- Job: the fixed cutting edge for a hand punch that makes 5 mm holes in paper, leather and tarpaulin.
- Punch: 4.98 mm across, guided on the same axis, entering by up to 2 mm. Paper needs a clearance of a few hundredths on diameter.
- It sits in a zinc arm 10 mm wide and about 6.5 mm thick on the punch's axis. Its cutting face is flush with the arm's front.
- It goes in from the arm's back, after the arm is plated.
- The cut pushes it toward the back with up to 1,300 N. The arm's zinc can be formed over its rear edge, if about 2.5 mm of depth is left there.
- Slugs leave through it to the back.
- It should last 25,000 holes; 100,000 are needed a year.

Zinc would lose its edge quickly, so the arm gets an insert of 100Cr6, turned from bar, hardened, and ground outside, in the bore and on the cutting face.

The bore is 5.04 mm, 0.06 mm over the punch, and runs straight through for the slugs. The outside is 7.02 mm for a light press in a 7 mm seat. That gives the bush a wall of 1 mm and leaves 1.5 mm of zinc on each side of the arm.

At 4 mm long it takes the punch's 2 mm entry and leaves 2.5 mm of the arm behind it. The press fit alone shouldn't carry 1,300 N, so the back is a plain flat face for the zinc to be formed over.

The cutting face enters the seat first, so its outer edge has a 0.3 mm lead-in. The bore's edge stays sharp.

CAD program (CadQuery, mm):

```python
"""Cutting bush. Pressed into the plated jaw from the arm's back, cutting face (z = 0) first."""

import cadquery as cq

PUNCH_D = 5
GUIDE_PLAY, CUT_PLAY = 0.02, 0.06  # the guide is the closer fit, so it leads the punch into the bush
ROD_D = PUNCH_D - GUIDE_PLAY
BUSH_BORE = ROD_D + CUT_PLAY
BUSH_D, BUSH_L, BUSH_PRESS, BUSH_LEAD = 7, 4, 0.02, 0.3

bush = (
    cq.Workplane("XY")
    .circle((BUSH_D + BUSH_PRESS) / 2)
    .extrude(BUSH_L)
    .faces("<Z")
    .edges()
    .chamfer(BUSH_LEAD)
    .faces(">Z")
    .workplane()
    .hole(BUSH_BORE)
)

result = bush
```
